Pesticide at 2.5 L/min, with 0.3 bar left after the hose fitting, has to get from a hose beside a small motor to the spinning disc under it. The piece to design lies between the motor's housing, 39 mm across, and a flat-topped cover that can close its underside out to 32 mm from the spindle's axis. Four M3 screws on a 16.5 mm radius, at 45 degrees to the inlet, pass up through the cover and the piece into threads in the housing, and flange sealant closes both joints. The hose fitting comes from above, 27 mm from the axis, with an M6 thread 4 mm long, and the liquid must fall through the cover's 14 mm hole round a 5 mm spindle. 800 are needed a year.

The ring needs a sound M6 thread, two flat sealing faces and resistance to pesticide, so it is milled from 316 stainless steel plate. A moulded ring would need an insert for that thread. A ring of 6061 would weigh 22 g instead of 64 g, but copper fungicides and strongly acid or alkaline mixes pit it. Anodising, 20 µm thick and sealed, would keep copper off the metal, but the coat itself dissolves below about pH 4 and above about pH 8.5. 316 withstands all these mixes at spraying strength. It is still flushed with clean water after each day's spraying, and rinsed outside, because chlorides that dry on it can pit even this steel.

The housing is bare aluminium, which corrodes faster beside wet steel. Inside the ring's bore a strip of its face 1 mm wide lies open, round the 12 mm shaft seal. The flange sealant is therefore a neutral-curing silicone that sets in air, because the kind that smells of vinegar attacks bare aluminium. It is drawn over that strip as far as the seal before the cover goes on. Outside, it is smoothed over the joint and 3 mm up the housing, so that drops of spray seldom bridge the two metals. The hose fitting is stainless too, so its thread goes in with anti-seize paste, or the two could gall.

It is 7 mm high, which holds the fitting's 4 mm of thread above a channel 2.5 mm deep. The channel is open below, 4 mm wide, and the cover closes it. That way it is one pass of a cutter and can be cleaned when the cover is off. The cover then goes back on fresh sealant.

At 2.5 L/min the liquid runs at 42 cm³/s / 10 mm² = 4.2 m/s. Losing that speed one and a half times costs about 0.13 bar of the 0.3 available.

The body is 39 mm across like the housing, with a 14 mm bore as the chamber round the spindle. A lug 14 mm wide carries the inlet, blended in with 4.5 mm radii.

The part in OpenSCAD (millimetres):

```openscad
/* Feed ring, milled from 316 stainless steel. Leads the liquid from the inlet to the chamber round the spindle.

The z axis is the spindle's, upward, with z = 0 lying 173 above the ring's top face. The inlet is toward +x. */

$fn = 96;
eps = 0.01;

TIGHT_M3 = 3.2;
BODY_D = 39;
BODY_Z = [-173, -145];
BODY_SCREW_R = 16.5;
BODY_SCREWS = [for (a = [45, 135, 225, 315]) BODY_SCREW_R * [cos(a), sin(a)]];
FEED_Z = [-180, BODY_Z[0]];
FEED_BORE = 14;
FEED_PORT_R = 27;
FEED_LUG_D = 14;
FEED_CHANNEL = [4, 2.5];  // width, depth
FEED_FILLET = 4.5;

// A slot of width d from the axis to the inlet port.
module slot(d) {
    hull() {
        circle(d = d);
        translate([FEED_PORT_R, 0]) circle(d = d);
    }
}

module outline() {
    // Rounds the inner corners between body and lug.
    offset(r = -FEED_FILLET) offset(delta = FEED_FILLET) {
        circle(d = BODY_D);
        slot(FEED_LUG_D);
    }
}

module hole(at, d) {
    translate([at[0], at[1], -eps]) cylinder(d = d, h = 10);
}

module ring() {
    translate([0, 0, FEED_Z[0]])
        difference() {
            linear_extrude(FEED_Z[1] - FEED_Z[0])
                difference() {
                    outline();
                    circle(d = FEED_BORE);
                }
            translate([0, 0, -eps])
                linear_extrude(FEED_CHANNEL[1] + eps) slot(FEED_CHANNEL[0]);
            hole([FEED_PORT_R, 0], 6);
            for (at = BODY_SCREWS)
                hole(at, TIGHT_M3);
        }
}

ring();
```
